- One half of the gearbox that raises a toy robot's body. Indoor use; 100,000 a year.
- Datum: output shaft axis on the joint plane; x outward, y rearward, z up, in mm. The other half meets it at x = 0, and takes four 2.3 mm screws through this one at (y, z) = (-39.5, -48), (-49, -11), (-3, -26.5) and (26, 0).
- Gear shafts, 2 mm, end at x = 11, at (y, z) = (-40.5, -27), (-26.2, -22.4) and (-23.6, -4.6). Their gears end at x = 7.5, 7.0 and 1.5. The output neck is 8.4 across.
- Motor: 20.1 (x) by 15.1, 25 long, hanging from z = -36.2 at y = -53. The worm's 2.5 mm journal lies above it, z = -22 to -19.5. Under it stand its 6.1 mm bearing and, at x = 6.6, a terminal 2 wide and 3 long.
- Two posts, tops at z = -39, at x = 16.5, y = -53 and -25.
- A lever, inner face x = 13, swings 84 degrees up from straight forward. Stop it 17 from the axis, 4.5 off its centre line, against 47 N from the drive.
- Its 5 mm finger, pointing the other way, trips a 12 x 6 x 4 switch at each end, at 15 radius. The switch has two 2.4 mm holes, 6.5 apart; its plunger's tip stands 6.3 from its middle, and closes it 1 mm in, of 3 mm travel.

The box parts through motor and worm, so both drop in sideways, and each half is an open tray that a two-plate tool can mould in ABS. The inside is 10.3 mm deep, which leaves 0.25 mm beside the motor. The walls are 1.6 mm.

Bosses stand 0.2 mm short of each gear. Their shaft seats run to x = 11.1 and end blind, so the shafts can't creep out under the lever. The bosses end at 12.5 mm, 0.5 mm below it.

The stop is a 6 mm lug with a cored middle. The lever loads it about 2.4 mm above the wall: 47 x 2.4 = 113 N mm on a 20 mm³ section, under 6 MPa.

Each switch sits on a pad with a peg in one of its holes and a screw in the other. The foot's screw slots open outward, so they need no slide. The output neck runs in an 8.6 mm hole.

The part in build123d (millimetres):

```python
"""Lift cover. The output shaft's axis, the brief's datum, lies here at y = 101, z = 73; x is the same. The lever is called the rod."""

import math
from build123d import *

WALL = 1.6
DRAFT, CORE_DRAFT = 1, 0.6
PLAY = 0.2
PILOT = 1.8
CLEAR = 2.6
BOSS = 5
PEG = 2.5
PIN = 2
HIP = (54, 41)
STROKE = 84
WAIST, COWL = (34, 33.5), (81, 65.5)  # with HIP, pivots of the body's linkage; here they only place the output shaft
LIFT = (HIP[0] + COWL[0] - WAIST[0], HIP[1] + COWL[1] - WAIST[1])
LIMIT_SIZE, LIMIT_PITCH, LIMIT_HOLE = (12, 6, 4), 6.5, 2.4  # detector switch
LIMIT_FREE = 6.3
LIMIT_PRESSED = 2
LIMIT_R, FINGER = 15, 2.5  # from the output shaft to the plungers; half width of the lever's finger, which presses them
MOTOR_LONG = 25
MOTOR_BOSS = 6.1
MOTOR_TAB = 6.6
PINION = 12
WORM_MODULE = 0.5
WORM_D = 6
WORM_LONG = 10
WORM_TEETH = 38
LIFT_TEETH, LIFT_MODULES = 48, (0.5, 0.6, 0.8)
WORM_WHEEL_AT, SECOND_ANGLE = (60.5, 46), 18
LIFT_GEAR_X = [((-1.5, 1.5), 7.5), ((7, 4), -3), ((1.5, -2.5), -8.9)]  # each cluster: its wheel's faces, its pinion's end
JOURNAL = 8.4
LIFT_PIN_LONG = 22
LIFT_X, LIFT_FOOT, LIFT_FOOT_TOP = 10.3, 34, 36.6  # inside of the lift gearbox; its feet
LIFT_POSTS = [(16.5, 48), (16.5, 76)]
LIFT_SCREWS = [(61.5, 25), (52, 62), (98, 46.5), (127, 73)]
ROD_STOP, ROD_STOP_D = 17, 6  # along the rod, to the lug on the gearbox that stops it in robot form
ROD_X = 13
ROD_TOP = 4.5


def polar(r, angle, about=(0, 0)):
    return about[0] + r * math.cos(math.radians(angle)), about[1] + r * math.sin(math.radians(angle))


def bearing(a, b):
    return math.degrees(math.atan2(b[1] - a[1], b[0] - a[0]))


def meeting(a, ra, b, rb):
    """Where circles about a and b cross, left of the line from a to b."""
    d = math.dist(a, b)
    return polar(ra, bearing(a, b) + math.degrees(math.acos((ra * ra + d * d - rb * rb) / (2 * ra * d))), a)


LIFT_STEPS = [m * (LIFT_TEETH + PINION) / 2 for m in LIFT_MODULES]
SECOND_AT = polar(LIFT_STEPS[0], SECOND_ANGLE, WORM_WHEEL_AT)
LIFT_CENTRES = [WORM_WHEEL_AT, SECOND_AT, meeting(SECOND_AT, LIFT_STEPS[1], LIFT, LIFT_STEPS[2]), LIFT]
WORM_Y = WORM_WHEEL_AT[0] - (WORM_MODULE * WORM_TEETH + WORM_D) / 2
LIFT_MOTOR_Z = WORM_WHEEL_AT[1] - WORM_LONG / 2 - 4.2


def spot(axis, p, q, level):
    if isinstance(axis, Plane):
        return axis.from_local_coords((p, q, level))
    return Vector({"X": (level, p, q), "Y": (p, level, q), "Z": (p, q, level)}[axis])


def rect(p0, p1, q0, q1, r=0):
    return [(p0, q0, r), (p1, q0, r), (p1, q1, r), (p0, q1, r)]


def corners(sketch):
    """Each corner with its radius, the ways to its neighbours, and half the angle between them."""
    for k, c in enumerate(sketch):
        at = Vector(c[0], c[1])
        back, on = ((Vector(n[0], n[1]) - at).normalized() for n in (sketch[k - 1], sketch[(k + 1) % len(sketch)]))
        yield at, c[2] if len(c) > 2 else 0, back, on, math.acos(max(-1, min(1, back.dot(on)))) / 2


def inset(sketch, by):
    turn = math.copysign(1, sum(a[0] * b[1] - a[1] * b[0] for a, b in zip(sketch, [*sketch[1:], sketch[0]])))
    moved = []
    for at, r, back, on, half in corners(sketch):
        inward = (Vector(-on.Y, on.X) + Vector(back.Y, -back.X)).normalized() * turn
        at += inward * (by / math.sin(half))
        moved.append((at.X, at.Y, r and max(r - by * math.copysign(1, inward.dot(back + on)), 0.2)))
    return moved


def outline(axis, sketch, level):
    runs = []
    for at, r, back, on, half in corners(sketch):
        reach, rise = r / math.tan(half), r / math.sin(half) - r
        run = [at + back * reach, at + (back + on).normalized() * rise, at + on * reach] if r else [at]
        runs.append([spot(axis, v.X, v.Y, level) for v in run])
    edges = []
    for run, following in zip(runs, [*runs[1:], runs[0]]):
        if len(run) > 1:
            edges.append(Edge.make_three_point_arc(*run))
        edges.append(Edge.make_line(run[-1], following[0]))
    return Wire(edges)


def prism(axis, sketch, a, b, draft=DRAFT):
    if not draft:
        return Solid.extrude(Face(outline(axis, sketch, a)), spot(axis, 0, 0, b) - spot(axis, 0, 0, a))
    return Solid.make_loft([outline(axis, sketch, a), outline(axis, inset(sketch, abs(b - a) * math.tan(math.radians(draft))), b)], ruled=True)


def cone(axis, at, d, a, b, draft=DRAFT):
    start, high = spot(axis, at[0], at[1], a), abs(b - a)
    plane = Plane(start, z_dir=spot(axis, at[0], at[1], b) - start)
    if not draft:
        return Solid.make_cylinder(d / 2, high, plane)
    return Solid.make_cone(d / 2, d / 2 - high * math.tan(math.radians(draft)), high, plane)


def feature(solids, twin=False, mode=Mode.ADD):
    solids = [s for shape in (solids if isinstance(solids, list) else [solids]) for s in shape.solids()]
    add(solids + ([s.mirror(Plane.YZ) for s in solids] if twin else []), mode=mode)


def cut(solids, twin=False):
    feature(solids, twin, Mode.SUBTRACT)


def pad(axis, sketch, a, b, draft=DRAFT, twin=False):
    feature(prism(axis, sketch, a, b, draft), twin)


def pocket(axis, sketch, a, b, draft=DRAFT, twin=False):
    cut(prism(axis, sketch, a, b, draft), twin)


def bosses(axis, places, d, a, b, draft=DRAFT):
    """Round bosses from their root a to their tip b, where they are d across."""
    feature([cone(axis, at, d + 2 * abs(b - a) * math.tan(math.radians(draft)), a, b, draft) for at in places])


def holes(axis, places, d, a, b, draft=0, lead=0):
    """Cored holes from their mouth a, with a lead-in chamfer, to b, where they are d across."""
    mouth = d + 2 * abs(b - a) * math.tan(math.radians(draft))
    tools = [cone(axis, at, mouth, a, b, draft) for at in places]
    if lead:
        tools += [cone(axis, at, mouth + 2 * lead, a, a + math.copysign(min(lead + 0.2, mouth / 2), b - a), 45) for at in places]
    cut(tools)


def pilots(axis, places, a, b):
    """Holes for thread-forming screws."""
    holes(axis, places, PILOT + 0.04 - 2 * abs(b - a) * math.tan(math.radians(CORE_DRAFT)), a, b, CORE_DRAFT, lead=0.3)


LIFT_MOTOR_END, WORM_END = LIFT_MOTOR_Z - MOTOR_LONG, WORM_WHEEL_AT[1] + WORM_LONG / 2
LIFT_ROOM = [(WORM_Y - 7.8, LIFT_MOTOR_END - 0.2), (WORM_Y + 7.8, LIFT_MOTOR_END - 0.2), (WORM_Y + 7.8, 33), (80, 33, 8), (93, 51.5), (122.3, 51.5, 20), (122.3, 94.2, 20), (87, 94.2, 14),
             (61.5, 77, 12), (61.5, 59), (55, 57.5), (51.5, WORM_END + 0.3), (WORM_Y - 4.3, WORM_END + 0.3), (WORM_Y - 4.3, LIFT_MOTOR_Z + 0.2), (WORM_Y - 7.8, LIFT_MOTOR_Z + 0.2)]


def lift_half(way):
    """One half of the lift gearbox; they part at x = 0, through motor and worm."""
    inner, outer = way * LIFT_X, way * (LIFT_X + WALL)
    with BuildPart() as half:
        pad("X", inset(LIFT_ROOM, -WALL), 0, outer)
        feature([cone("X", at, 8.4, 0, way * 1.8) for at in LIFT_SCREWS])
        pad("X", rect(LIFT_POSTS[0][1] - 5, LIFT_POSTS[1][1] + 4.5, LIFT_FOOT, LIFT_FOOT_TOP), way * (LIFT_X + 1), way * 20.5, 0.6)  # foot
        pocket("X", LIFT_ROOM, 0, inner)
        pad("X", rect(WORM_Y + 4.3, WORM_Y + 8.5, LIFT_MOTOR_Z, LIFT_MOTOR_Z + 1.4), inner + way, way * 2.2, 0.6)  # holds the motor's front
        for (faces, end), at in zip(LIFT_GEAR_X, LIFT_CENTRES):
            tip = way * (max(way * x for x in (*faces, end)) + 0.2)
            bosses("X", [at], 4.6, inner + way, tip)
            bosses("X", [at], 4.6, inner + way, way * (ROD_X - 0.5))
            holes("X", [at], PIN + 0.02, tip, way * (LIFT_PIN_LONG / 2 + 0.1), CORE_DRAFT, lead=0.3)
        holes("X", [LIFT], JOURNAL + PLAY, inner, outer, lead=0.3)
        stop = polar(ROD_TOP + ROD_STOP_D / 2, 90 - STROKE, polar(ROD_STOP, 180 - STROKE, LIFT))
        bosses("X", [stop], ROD_STOP_D - 0.08, inner + way, way * (ROD_X + 2.6), CORE_DRAFT)
        holes("X", [stop], ROD_STOP_D - 2 * WALL, way * (ROD_X + 2.6), outer, CORE_DRAFT)
        holes("Z", [(0, WORM_Y)], 2.5 + PLAY, WORM_WHEEL_AT[1], WORM_WHEEL_AT[1] + 8)
        holes("Z", [(0, WORM_Y)], MOTOR_BOSS + 0.2, LIFT_MOTOR_END - 3, LIFT_MOTOR_END + 1)
        pocket("X", rect(WORM_Y - 1.6, WORM_Y + 1.6, LIFT_MOTOR_END - 3, LIFT_MOTOR_END + 1), 0, way * (MOTOR_TAB + 1))  # the motor's terminals
        for x, y in LIFT_POSTS:
            pocket("Z", [(way * 22, y - 1.6), (way * (x - 1.4), y - 1.3, 1.2), (way * (x - 1.4), y + 1.3, 1.2), (way * 22, y + 1.6)], LIFT_FOOT - 1, LIFT_FOOT_TOP + 1, 0)
    return half.part


LIMIT_X = LIFT_X + WALL + 0.3


def limit_place(angle, side):
    """A limit switch on the lift gearbox, with its plunger toward this side of the rod's finger."""
    inward = Vector(0, *polar(-side, angle + 90))
    at = Vector(LIMIT_X, *polar(LIMIT_R, angle, LIFT)) - inward * (FINGER - LIMIT_PRESSED + LIMIT_FREE)
    return Plane(at, x_dir=inward.cross(Vector(1, 0, 0)), z_dir=(1, 0, 0))


LIMIT_SEATS = [(limit_place(angle, side), side * LIMIT_PITCH / 2) for angle, side in ((-STROKE, -1), (0, 1))]


def pegs(axis, places, a, b, d=PEG):
    """Pegs from a to b, with a lead-in at the tip."""
    tip = b - math.copysign(0.3, b - a)
    feature([s for at in places for s in (cone(axis, at, d, a, tip, 0), cone(axis, at, d, tip, b, 40))])


long, wide, _ = LIMIT_SIZE
with BuildPart() as cover:
    add(lift_half(1))
    holes("X", LIFT_SCREWS, CLEAR, 0, 1.8)
    for seat, x in LIMIT_SEATS:
        pad(seat, rect(0.4 - long / 2, long / 2 - 0.4, 0.4 - wide / 2, wide / 2 - 0.4, 1), -0.5, 0)
        pegs(seat, [(-x, 0)], 0, 2.5, LIMIT_HOLE - 0.1)
        bosses(seat, [(x, 0)], BOSS, -1, -5)
        pilots(seat, [(x, 0)], 0, -5)

result = cover.part
```
